- Two small LEDs at the tail of a mini quadcopter must show as one lit strip across its rear deck. This part covers them and spreads their light.
- Datum: centre line, mid-length, ground; y rearward, z up, mm.
- Deck: flat at z 20.7, 1.15 thick. Half outline (10.9, 8.1), (14.5, 10.6), (11.6, 24.2), (9.2, 27.3), (6, 28.8), (0, 29.3).
- A raised spine stands on the deck: half-width 11 at y 8.5, 10.5 at y 13, 9 at y 19, ending at y 22.5.
- Window over the LEDs: 7.2 x 1.8, centred at y 26.5. LEDs at x ±1.8.
- Two slots through the deck at y 13.4: x 10.75 to 12.1 on each side, 2.4 long. Below them there is room from x 10.3, where a rail ends, to 12.4, over y 12.1 to 14.7 and down to z 16.9.
- Room above: to z 23.9, where folded propeller blades pass.
- It is handled each time the aircraft is folded, and must not come off.
- 300,000 a year.

Light has to pass and spread, and the fixing has to flex, so the material is milky polycarbonate, moulded in a polished tool.

The strip is 1.15 mm thick behind the spine and runs forward into a wing on each side. The wings' tops fall outward at 8°. On the underside a block of 7.0 x 1.6 mm drops 0.5 mm into the window. It guides the light, locates the cover and takes the glue.

Each wing carries a hook 0.9 mm thick and 2.2 mm wide, whose barb catches 0.35 mm under the deck. To go in, the wings spring apart by that much. The slot allows it: the hook's back moves from 11.7 to 12.05 mm, and the slot ends at 12.1. The barbs sit 0.1 mm below the deck's underside, so they engage even when the deck is a little thick. They stand clear of the wings in plan, so the tool needs no slide. A straight inner edge would overhang the barb by 0.03 mm at the hook's front end and by 0.22 mm at its rear end, and lock the part in the tool. That edge is therefore cut back to x 10.8, flush with the hook's face, from y 12.0 to 14.9 on each side. The cut runs 0.3 mm past the hook in front and 0.4 mm behind, so that the steel that reaches down to the barb can taper.

The model, in CadQuery:

```python
"""Tail light cover."""

import math
import cadquery as cq

WALL = 1.15
DECK = 20.7
TAIL = 29.3
STRIP_PLAN = [(5.9, 28.6), (9, 27.1), (11.4, 24.1), (14.1, 11.3), (11.1, 8.5), (10, 21.3), (7.2, 24.3), (6.2, 25.1)]
STRIP_THICK, STRIP_RISE, STRIP_SLOPE = 1.15, 1.6, 8
HOOK_X, HOOK_Y, HOOK_SIZE, HOOK_BARB, TAIL_WINDOW = 10.8, 13.4, (0.9, 2.2), 0.35, (7.2, 1.8)
PLAY = 0.1
TAIL_LAMP = (1.8, 26.2)


def both_sides(half):
    return [*half, *((-x, y) for x, y in reversed(half) if x)]


def across(y):
    """A workplane across the aircraft at y, with x to the left side and z up; its normal points forward."""
    return cq.Workplane("XZ", origin=(0, y, 0))


def hook_profile():
    catch, back = DECK - WALL - PLAY, HOOK_X + HOOK_SIZE[0]
    return [(HOOK_X, DECK), (HOOK_X, catch), (HOOK_X - HOOK_BARB - 0.05, catch), (HOOK_X - HOOK_BARB - 0.05, catch - 0.25), (HOOK_X + 0.2, catch - 1.1), (back, catch - 1.1), (back, DECK)]


def make_tail_light_cover():
    deck = cq.Workplane("XY", origin=(0, 0, DECK))
    slope = cq.Plane(origin=(10, 0, DECK + STRIP_RISE), xDir=(0, 1, 0), normal=(math.tan(math.radians(STRIP_SLOPE)), 0, 1))
    above = cq.Workplane(slope).rect(100, 100).extrude(10)
    cover = deck.polyline(STRIP_PLAN).close().extrude(2.6).cut(above)
    # the wing's inner edge is cut back over the barb, so that the tool needs no slide
    relief = cq.Workplane("XY", origin=(HOOK_X - 1, HOOK_Y, DECK)).box(1, HOOK_SIZE[1] + 8 * PLAY, 2.6, centered=(False, True, False))
    cover = cover.cut(relief)
    # the wings spring apart to let the hooks into the deck
    hook = across(HOOK_Y).polyline(hook_profile()).close().extrude(HOOK_SIZE[1] / 2, both=True)
    cover = cover.union(hook).mirror("YZ", union=True)
    bridge = (
        deck.polyline(both_sides([(0, STRIP_PLAN[-1][1] + 0.4), STRIP_PLAN[-1], STRIP_PLAN[0], (0, TAIL - 0.2)]))
        .close()
        .extrude(STRIP_THICK)
    )
    # a light guide, which is glued in the lamps' window
    window = cq.Sketch().rect(TAIL_WINDOW[0] - 2 * PLAY, TAIL_WINDOW[1] - 2 * PLAY).vertices().fillet(0.4)
    guide = cq.Workplane("XY", origin=(0, TAIL_LAMP[1] + 0.3, DECK)).placeSketch(window).extrude(-0.5, taper=5)
    return cover.union(bridge).union(guide)


result = make_tail_light_cover()
```
